The electronics in the foot of a welding robot hang under a hatch, and we need the lid: 1,000 a year. The opening in the iron casting is 150 mm square, with a 7 mm wide foam strip round it that stands 1 mm proud. Outside the foam are four M5 threads, 85 mm either way from the centre, on a flat top 193 mm square. The lid carries two circuit boards on 12 mm standoffs with M3 threads. Measured from the centre, one board's standoffs are at x = -10 and 64, the other's at x = -64 and -26, all at y = ±63. Six push buttons with 12 mm necks and panel seals must be reached from above, at x = -55 and y = ±9, ±27 and ±45. Spatter and grinding dust fall on it, and fitters lift it off with the boards.

This lid has to press a foam strip evenly, hold two boards and let six buttons through. A flat sheet does all of it, so it is laser-cut from 3 mm mild steel, with every hole made in the same cut, then tumbled to take off the burr and painted.

It is 190 mm square with 10 mm corners, which leaves about 1.5 mm of casting all round. The four 5.5 mm holes for M5 lie just outside the foam, so no screw pierces the seal. The sheet pulls the foam down by 1 mm until it rests on the iron.

Eight 3.4 mm holes take the screws of the standoffs. The boards thus come out with the lid, and their plugs can be reached from above. The button holes are 12.5 mm: 0.25 mm of play round each neck lets six buttons on one board find their holes, and the panel seals cover the gap.

CAD program (CadQuery, mm):

```python
"""Board cover."""

import cadquery as cq

CLEAR = {3: 3.4, 4: 4.5, 5: 5.5, 6: 6.6, 8: 9, 10: 11, 16: 18.5}
HATCH_COVER = (190, 190)
SHEET = 3
MEASURE_BOARD, MEASURE_X = (84, 136), 27
BRAKE_BOARD, BRAKE_X = (48, 136), -45
BUTTON_X = -10
BUTTON_PITCH = 18
BUTTON = 12


def corners(length, width, x=0, y=0):
    return [(x + i * length / 2, y + j * width / 2) for i, j in ((-1, -1), (1, -1), (1, 1), (-1, 1))]


HATCH_SCREWS = corners(HATCH_COVER[0] - 20, HATCH_COVER[1] - 20)
BUTTONS = [(BUTTON_X, (k - 2.5) * BUTTON_PITCH) for k in range(6)]


def board_holes(size, x=0):
    return corners(size[0] - 10, size[1] - 10, x)


STANDOFFS = board_holes(MEASURE_BOARD, MEASURE_X) + board_holes(BRAKE_BOARD, BRAKE_X)

cover = (
    cq.Workplane("XY")
    .rect(*HATCH_COVER)
    .extrude(SHEET)
    .edges("|Z")
    .fillet(10)
    .faces(">Z")
    .workplane(origin=(0, 0, SHEET))
    .pushPoints(HATCH_SCREWS)
    .hole(CLEAR[5])
    .pushPoints(STANDOFFS)
    .hole(CLEAR[3])
    .pushPoints([(BRAKE_X + x, y) for x, y in BUTTONS])
    .hole(BUTTON + 0.5)
)

result = cover
```
